Two rear wheels of a wheeled cleaning machine turn on one axle, which passes through 16 mm holes in the machine's plastic side walls; the walls are 5 mm thick and their outer faces lie 222 mm either side of the middle. On each end sit a 3 mm washer, a wheel with a 46 mm long hub and 16.2 mm bore, and another 3 mm washer, which must stay on with 1.5 mm of end play, and a hub cover leaves room out to 284 mm from the middle. Each wheel puts up to 740 N on the axle, about three times that over a sill, on wet floors, and the yearly need is 3,000.

A plain bar does this job. I take 5/8 inch (15.875 mm) free-cutting steel, which fits the 16 mm holes as drawn, so only the ends are turned. Zinc plating protects it from wet floors.

The load acts at the wheel's middle, 29 mm outside the middle of the wall. Bending is 740 × 29.25 / 393 mm³ = 55 MPa, or 165 MPa over a sill, well below the yield of cold-drawn bar.

Each end has a groove 12 mm in diameter and 1.35 wide for a standard DIN 6799 retaining ring, so a wheel comes off without a press. The grooves start 275.5 mm from the middle: 222 plus two washers, the hub and the play. They lie outside the wheels, where the bar no longer bends. At 560 mm overall, 3 mm of bar remains beyond each groove, and the ends stay inside the covers' room, by 4 mm when the axle is centred. A 1 mm chamfer helps the wheels on.

CAD program (FreeCAD, mm):

```python
"""Axle."""

import FreeCAD as App
import Part
from FreeCAD import Vector

WHEEL_W = 46
ARCH_X = 222
AXLE_D = 15.875
CLIP_GROOVE = (12, 1.35)
AXLE_WASHER, END_PLAY = 3, 1.5  # each wheel's play outlasts the scatter in the distance between the side walls
WHEEL_X = ARCH_X + AXLE_WASHER + (WHEEL_W + END_PLAY) / 2
CLIP_X = 2 * WHEEL_X - ARCH_X
AXLE_END = CLIP_X + 4.5


def turned(points):
    """A half section (r, z) turned about z."""
    outline = [Vector(x, 0, z) for x, z in points]
    face = Part.Face(Part.makePolygon(outline + outline[:1]))
    return face.revolve(Vector(0, 0, 0), Vector(0, 0, 1), 360)


r, (groove, width) = AXLE_D / 2, CLIP_GROOVE
half = [
    (r, CLIP_X),
    (groove / 2, CLIP_X),
    (groove / 2, CLIP_X + width),
    (r, CLIP_X + width),
    (r, AXLE_END - 1),
    (r - 1, AXLE_END),
    (0, AXLE_END),
]

result = turned(half + [(x, -z) for x, z in reversed(half)])
Part.show(result)
```
